- Fixed reaction plate of a holding brake. A friction disc, 90 mm across, is pressed against it with 480 N and loads it with up to 7.2 N m.
- It rests on four tubular posts, 8 mm outside, on radius 50 mm, at 50° and every 90° about the shaft. An M4 screw runs through each post into the brake's body.
- In front, the cover of live wiring lies 6.8 mm from the disc's face. Plate and screws must stay 2.5 mm clear of it.
- A splined hub, 54 mm across, turns in the middle.
- Two 1.5 mm leads pass at radius 56.6 mm, at 5°.
- The bore around it is 117 mm.
- Yearly need: 5,000. Dry, with friction dust.

The room in front allows 4.3 mm at most, screw heads included. I use 3.8 mm and sink the heads flush, which leaves 3 mm to the wiring.

The plate is blanked from mild steel, 113 mm outside and 60 mm inside, so it clears both the bore around it and the hub. Both faces are ground: one meets the friction disc and the posts, and any error there would tilt the disc.

Four 4.5 mm holes on radius 50 mm are countersunk at 90° to 9 mm, on the face away from the disc. The cones also centre the plate on its screws. They go 2.25 mm deep, which leaves 1.55 mm of straight hole beneath.

The holes lie outside the disc's 45 mm radius, so the rubbing face is unbroken. A round cut in the rim, 5 mm in radius, passes the leads.

The model, in CadQuery:

```python
"""Brake plate."""

import math
import cadquery as cq

CLEARANCE = {3: 3.4, 4: 4.5, 5: 5.5}
COUNTERSINK = {3: 6.8, 4: 9}  # ISO 10642
BRAKE_OD = 117
BRAKE_ID = 60
LEAD_SLOT_ANGLE = 5
LEAD_SLOT_W = 5
GUIDE_R = 50
GUIDE_ANGLE = 50
BRAKE_PLATE_D, BRAKE_PLATE_T = 113, 3.8  # outside diameter and thickness


def polar(radius, angle):
    return radius * math.cos(math.radians(angle)), radius * math.sin(math.radians(angle))


def bolt_circle(radius, count, first=0):
    return [polar(radius, first + 360 * k / count) for k in range(count)]


GUIDES = bolt_circle(GUIDE_R, 4, GUIDE_ANGLE)

lead_slot = (
    cq.Workplane("XY")
    .pushPoints([polar(BRAKE_OD / 2, LEAD_SLOT_ANGLE)])  # the coil's leads pass here
    .circle(LEAD_SLOT_W)
    .extrude(BRAKE_PLATE_T)
)

plate = (
    cq.Workplane("XY")
    .circle(BRAKE_PLATE_D / 2)
    .circle(BRAKE_ID / 2)
    .extrude(BRAKE_PLATE_T)
    .cut(lead_slot)
    .copyWorkplane(cq.Workplane("XY", origin=(0, 0, BRAKE_PLATE_T)))
    .pushPoints(GUIDES)
    .cskHole(CLEARANCE[4], COUNTERSINK[4], 90)
)

result = plate
```
